Each wrist joint of a robot arm has its gear and motor in one case, which slides into the joint's housing. Positions in mm, from the face of the output bearing's outer ring, toward the motor.

- Output bearing: 95 outside, below 0. Its standing ring may be touched only beyond 74; 8 M4 screws on 83 pass through into the housing.
- Housing: bore 99.14, seat at 4, then a 76 throat. A 4 mm dowel on the screw circle, midway between two screws, clocks the case.
- Output seal 60 × 72 × 4, from 0.5.
- Gear's rigid ring: 70 outside, 19.5 to 27, 16 M3 screws on 62. It must be concentric with output bearing and motor bearing.
- Shaft seal 30 × 37 × 3 from 27, wave spring from 31, motor bearing 30 × 37 × 4 from 32.
- Stator 68 × 24 from 37, bonded.
- Brake plate, 70 across, 62 to 69. Its 4 radial M3 threads lie at 65, every 90°, the first 10° anticlockwise from the dowel, seen from the motor end.
- Torque 64 N·m, peak 107. Gear grease must not reach the motor.
- 1,800 a year.

The case is a tube with a flange at one end and a wall across the middle. Cut from bar it would be mostly chips, so at 1,800 a year I have it gravity die cast in A356 and turn the seats.

Concentricity leads the shape. A skirt, 3 mm long and 2 mm thick, grips the output bearing with 0.015 mm of play. Its bore, the gear ring's seat and the motor bearing's seat are bored in one chucking.

The body is 75 mm across to pass the 76 mm throat, which leaves 2.5 mm of wall round the gear ring, and 1.5 mm where the output seal's seat runs 0.5 mm past the flange. At 107 N·m that thinnest place sees about 8 MPa in shear. The flange is 4 mm thick and is clamped between bearing and housing, so it needs only clearance holes.

The middle wall is 9 mm and holds shaft seal and motor bearing. The 16 M3 holes break through it, so their screws must go in with sealant. Four countersunk M3 holes at the motor end hold the brake plate.

CAD program (build123d, mm):

```python
"""Wrist drive case. z = 0 is the housing's output face; the bearing face that the brief measures from is at z = 17."""

from dataclasses import dataclass
from functools import cache
from typing import NamedTuple
from build123d import *

BAND_T = 2
BEARING_FIT = 0.008
PILOT_FIT = 0.015
LOOSE = 0.14
GLUE = 0.04
SKIRT, SKIRT_WALL, RELIEF = 3, 2, 0.5  # the drive case's pilot round the roller bearing; room beside the ring that turns
CLAMP_NIP = 0.02
BEARING_SHIM = 0.5
LEAD_IN = 0.5
SHIM_T = 0.2
SPRING_ROOM = 1
KEY_D = 4
BOARD_T = 1.6
BOARD_GAP = 8
SCALE_GAP = 1.4
SCALE_T = 4
SCALE_LIP_ROOM = 1
PITCH = {2: 0.4, 2.5: 0.45, 3: 0.5, 4: 0.7, 5: 0.8, 6: 1, 8: 1.25, 10: 1.5, 12: 1.75}
CLEAR = {2.5: 2.9, 3: 3.4, 4: 4.5, 5: 5.5, 6: 6.6, 8: 9, 10: 11, 12: 13.5}
SUNK_HEAD, SUNK_BELOW = 2.24, 0.3  # ISO 10642 head over thread; its depth under a round face


class Bolts(NamedTuple):
    """A circle of screws."""
    count: int
    m: float
    length: float
    circle: float
    start: float = 0

    @property
    def angles(self):
        return [self.start + 360 * k / self.count for k in range(self.count)]


class Ring(NamedTuple):
    """A bought ring: bearing, seal, stator, rotor, brake."""
    bore: float
    d: float
    width: float
    grams: float = 0


@dataclass(eq=False)
class Rear:
    """Shaft seats, brake, encoders and board outlines."""
    name: str
    front_bearing: Ring
    rear_bearing: Ring
    tube_bearing: Ring
    clip: Ring  # retaining ring behind the rear bearing, as it sits in its groove
    spring: tuple  # wave spring: thickness, free height, newtons as fitted
    shaft_seal: Ring
    tube_seal: Ring
    brake: Ring
    brake_torque: float
    shaft_bore: float
    brake_seat: float
    brake_flats: float
    scale_seat: float
    scale_d: float
    poles: tuple  # master track of the encoder rings: pole pairs, and the pole width that the read head asks
    tube_bore: float
    sleeve_d: float
    plate_d: float
    plate_t: float
    plate_screw_z: float
    plate_screws: Bolts
    wave_screws: Bolts
    brake_screws: Bolts
    pillar_r: float
    pillar: float
    lead_hole: float
    loom_d: float
    grommet: float  # height of the grommet's tongue over the board's underside
    board_d: float
    board_bore: float
    loom_notch: float  # where the board's edge is cut back for the loom
    window: float
    sockets: dict  # x, y and turn of each socket on the drive board


WRIST_REAR = Rear(
    "Wrist", front_bearing=Ring(30, 37, 4, 8), rear_bearing=Ring(30, 37, 4, 8), tube_bearing=Ring(15, 21, 4, 4), clip=Ring(28.8, 32, 0.55, 0.6),
    spring=(0.4, 1.7, 30), shaft_seal=Ring(30, 37, 3, 2), tube_seal=Ring(15, 19, 3, 1),
    brake=Ring(28, 54, 12, 150), brake_torque=1, shaft_bore=17, brake_seat=27, brake_flats=25, scale_seat=24, scale_d=34, poles=(32, 1.5), tube_bore=12,
    sleeve_d=75, plate_d=70, plate_t=7, plate_screw_z=3, plate_screws=Bolts(4, 3, 8, 75, 10), wave_screws=Bolts(4, 2.5, 8, 24, 45),
    brake_screws=Bolts(3, 2.5, 16, 47, 30), pillar_r=31, pillar=18, lead_hole=6, loom_d=5.4, grommet=11, board_d=86, board_bore=13, loom_notch=39, window=13,
    sockets={"J1": (27, 14, 270), "J2": (-19, 12, 180), "J3": (29, -14, 90), "J4": (-3, -14, 0), "J5": (0, 29, 0), "J6": (-24, -11, 115), "J7": (1, -31, 90),
             "J8": (-27, 23, 30), "J9": (24.5, -27.5, 90), "J10": (-15, -3, 90)})


@dataclass(eq=False)
class Size:
    """One joint size. z runs from the housing's output face to the cap; the branch points along x."""
    name: str
    radius: float
    front: float  # output face to the branch's axis
    top: float  # branch's axis to the top of the cap
    shoulder: float  # rounding of the cap
    rim: float  # branch's axis to the slanted rim
    slant: float
    reach: float  # where the branch becomes round
    crest: float  # flare of the branch into the barrel
    recess: float
    cap_screws: Bolts
    cap_bore: tuple  # counterbore: diameter, depth under the top
    wall: float
    cap_wall: float
    cap_pillars: tuple
    lug: float
    spigot_d: float
    spigot: float
    seam_screws: Bolts
    flange_rim: float
    flange_face: float
    sink: float
    bearing: Ring
    pilot_d: float  # where the drive case grips the outer ring
    output_seal: Ring
    lands: tuple  # the flange bears on the inner ring within the first diameter, the case on the outer ring beyond the second
    bearing_screws: Bolts
    flange_screws: Bolts
    case_flange: float
    case_d: float
    seat: float
    gear_size: int
    ratio: int
    gear: Ring  # cup diameter, rigid ring diameter and width
    gear_grams: tuple  # rigid ring, cup, wave generator
    gear_length: float
    ring_screws: Bolts
    boss: Ring
    boss_z: float
    cup_screws: Bolts
    wave_web: float
    stator: Ring
    rotor: Ring
    stack: float
    motor_torque: float
    amps: float
    rated: float
    peak: float
    speed: float
    rear: Rear

    def __post_init__(self):
        r = self.rear
        self.height = self.front + self.top
        self.band_r = self.radius - BAND_T
        self.collar_r = (self.spigot_d / 2 + self.band_r) / 2
        self.flange_r = self.pilot_d / 2 + SKIRT_WALL
        self.seat_r = self.flange_r + LOOSE / 2
        self.hub_z = self.boss_z - SHIM_T
        self.case_z = self.sink + self.bearing.width
        self.output_seal_z = self.case_z + RELIEF + self.output_seal.width  # its lip's side
        self.seat_z = self.case_z + self.case_flange
        self.wall_z = self.boss_z + self.gear_length  # the bulkhead between gear and motor
        self.shaft_z = self.wall_z - 4
        self.spring_z = self.wall_z + r.shaft_seal.width + 1
        self.front_bearing_z = self.spring_z + SPRING_ROOM
        self.motor_z = self.front_bearing_z + r.front_bearing.width
        self.stator_z = self.motor_z + 1
        self.rotor_z = self.stator_z + (self.stator.width - self.rotor.width) / 2
        self.plate_z = self.stator_z + self.stator.width + 1
        self.brake_z = self.plate_z + r.plate_t
        self.clip_z = self.brake_z + CLAMP_NIP
        self.shim_z = self.clip_z - BEARING_SHIM
        self.rear_bearing_z = self.shim_z - r.rear_bearing.width
        self.reader_z = self.brake_z + r.pillar
        self.motor_scale_z = self.reader_z - SCALE_GAP - SCALE_T
        self.shaft_end = self.motor_scale_z + SCALE_T - (SCALE_LIP_ROOM if r is WRIST_REAR else 0)
        self.tube_bearing_z = self.motor_scale_z - r.tube_bearing.width
        self.output_scale_z = self.reader_z + BOARD_T + SCALE_GAP
        self.board_z = self.reader_z + BOARD_T + BOARD_GAP
        self.cap_screw_z = self.height - self.cap_bore[1]
        self.cap_boss_z = self.cap_screw_z - self.cap_wall


WRIST = Size(
    "Wrist", radius=56, front=65, top=78, shoulder=26, rim=39, slant=22, reach=70, crest=3, recess=0, cap_screws=Bolts(4, 3, 8, 96, 45), cap_bore=(6, 12),
    wall=4, cap_wall=2.5, cap_pillars=(15, 45), lug=8, spigot_d=100, spigot=16, seam_screws=Bolts(12, 4, 10, 108, 15), flange_rim=8, flange_face=4.5, sink=2,
    bearing=Ring(35, 95, 15, 640), pilot_d=95, output_seal=Ring(60, 72, 4, 7), lands=(58, 74),  # sizes and hole circles of an RU66
    bearing_screws=Bolts(8, 4, 22, 83, 22.5), flange_screws=Bolts(8, 4, 12, 45), case_flange=4, case_d=75, seat=9,
    gear_size=20, ratio=120, gear=Ring(52, 70, 7.5), gear_grams=(115, 75, 90), gear_length=29, ring_screws=Bolts(16, 3, 14, 62), boss=Ring(16, 32, 6), boss_z=15,
    cup_screws=Bolts(8, 5, 25, 24), wave_web=3.5, stator=Ring(46, 68, 24, 255), rotor=Ring(34, 45, 16, 85), stack=14,
    motor_torque=0.72, amps=6, rated=64, peak=107, speed=180, rear=WRIST_REAR)
FLIP = Rot(180, 0, 0)


def axial(bolts, z, down=False):
    """Places on a screw circle; their heads look up, or down."""
    return [Rot(0, 0, a) * Pos(bolts.circle / 2, 0, z) * (FLIP if down else Location()) for a in bolts.angles]


def spoke(r, angle, z):
    """A place that looks outward from the axis."""
    return Rot(0, 0, angle) * Pos(r, 0, z) * Rot(0, 90, 0)


def radial(bolts, z, r=None):
    """Places of radial screws: at their sunk heads, or at radius r."""
    return [spoke(r or bolts.circle / 2 - SUNK_BELOW, a, z) for a in bolts.angles]


def half_section(*corners):
    """Section of a round piece from corners (r, z). A third number chamfers the corner, or rounds it if negative."""
    with BuildSketch(Plane.XZ) as section:
        Polygon(*[c[:2] for c in corners], align=None)
        for r, z, size in (c for c in corners if len(c) == 3):
            corner = section.vertices().sort_by_distance((r, z, 0))[0]
            chamfer(corner, size) if size > 0 else fillet(corner, -size)
    return section.sketch


def turned(section):
    with BuildPart() as piece:
        revolve(section, Axis.Z)
    return piece.part


@cache
def tapped_hole(m, depth):
    """A blind thread, with the tap drill two pitches deeper."""
    core, floor = (m - PITCH[m]) / 2, -depth - 2 * PITCH[m]
    return turned(half_section((0, 0), (0, floor - 0.6 * core), (core, floor), (core, -depth), (m / 2, -depth), (m / 2, 0)))


@cache
def plain_hole(d, depth):
    return turned(half_section((0, 0), (0, -depth), (d / 2, -depth), (d / 2, 0)))


@cache
def sunk_hole(m, depth):
    head, shank = SUNK_HEAD * m / 2, CLEAR[m] / 2
    return turned(half_section((0, 0.6), (0, -depth), (shank, -depth), (shank, shank - head), (head + 0.6, 0.6)))


def drill(hole, places):
    """Cuts a hole at each place in the piece that is being built."""
    with Locations(*places):
        add(hole, mode=Mode.SUBTRACT)


def case_dowel(size, z):
    """Place of the dowel that clocks the drive case in its housing; it looks toward the output."""
    return Pos(-size.bearing_screws.circle / 2, 0, z) * FLIP


def spring_bore(rear):
    return (rear.front_bearing.bore + rear.front_bearing.d) / 2 + 0.6


def front_seat(size):
    """Diameter and ends of the front motor bearing's seat."""
    return size.rear.front_bearing.d + BEARING_FIT, size.spring_z, size.motor_z


def drive_case_section(size):
    """Flange with the roller bearing's pilot, the output seal's seat, gear room, bulkhead with the shaft seal's seat, and the stator's sleeve."""
    rear = size.rear
    flange, pilot, land, gear = size.flange_r, (size.pilot_d + PILOT_FIT) / 2, size.lands[1] / 2, (size.gear.d + PILOT_FIT) / 2
    lip, seal, output = spring_bore(rear) / 2 - 0.5, rear.shaft_seal.d / 2, size.output_seal.d / 2
    stator, plate = (size.stator.d + GLUE) / 2, rear.plate_d / 2
    low, step, seal_z = size.case_z - SKIRT, size.wall_z + 20, size.wall_z + rear.shaft_seal.width
    waist = [(size.case_d / 2, step, 1), (rear.sleeve_d / 2, step)] if size.case_d > rear.sleeve_d else []
    return half_section((gear, size.output_seal_z, 0.3), (output, size.output_seal_z), (output, size.case_z + RELIEF, LEAD_IN), (land, size.case_z + RELIEF),
                        (land, size.case_z), (pilot, size.case_z), (pilot, low, LEAD_IN),
                        (flange, low, 0.3), (flange, size.seat_z, LEAD_IN), (size.case_d / 2, size.seat_z), *waist,
                        (rear.sleeve_d / 2, size.brake_z, 0.3), (plate, size.brake_z, 0.3), (plate, size.plate_z), (stator, size.plate_z, 0.3),
                        (stator, size.stator_z), (stator - 1, size.stator_z), (stator - 1, size.motor_z), (lip, size.motor_z),
                        (lip, seal_z), (seal, seal_z), (seal, size.wall_z, 0.3), (gear, size.wall_z))


def ring_thread(size):
    """Depth of the threads for the rigid ring."""
    return size.ring_screws.length - size.gear.width + 2


size = WRIST

seat, floor, top = front_seat(size)
with BuildPart() as piece:
    revolve(drive_case_section(size), Axis.Z)
    revolve(half_section((0, floor), (seat / 2, floor), (seat / 2, top - 0.3), (seat / 2 + 0.3, top), (0, top)), Axis.Z, mode=Mode.SUBTRACT)
    drill(plain_hole(CLEAR[size.bearing_screws.m], size.case_flange), axial(size.bearing_screws, size.seat_z))
    drill(plain_hole(KEY_D + 0.2, size.case_flange), [case_dowel(size, size.case_z)])
    drill(tapped_hole(size.ring_screws.m, ring_thread(size)), axial(size.ring_screws, size.wall_z, down=True))
    drill(sunk_hole(size.rear.plate_screws.m, 5), radial(size.rear.plate_screws, size.plate_z + size.rear.plate_screw_z))

result = piece.part
```
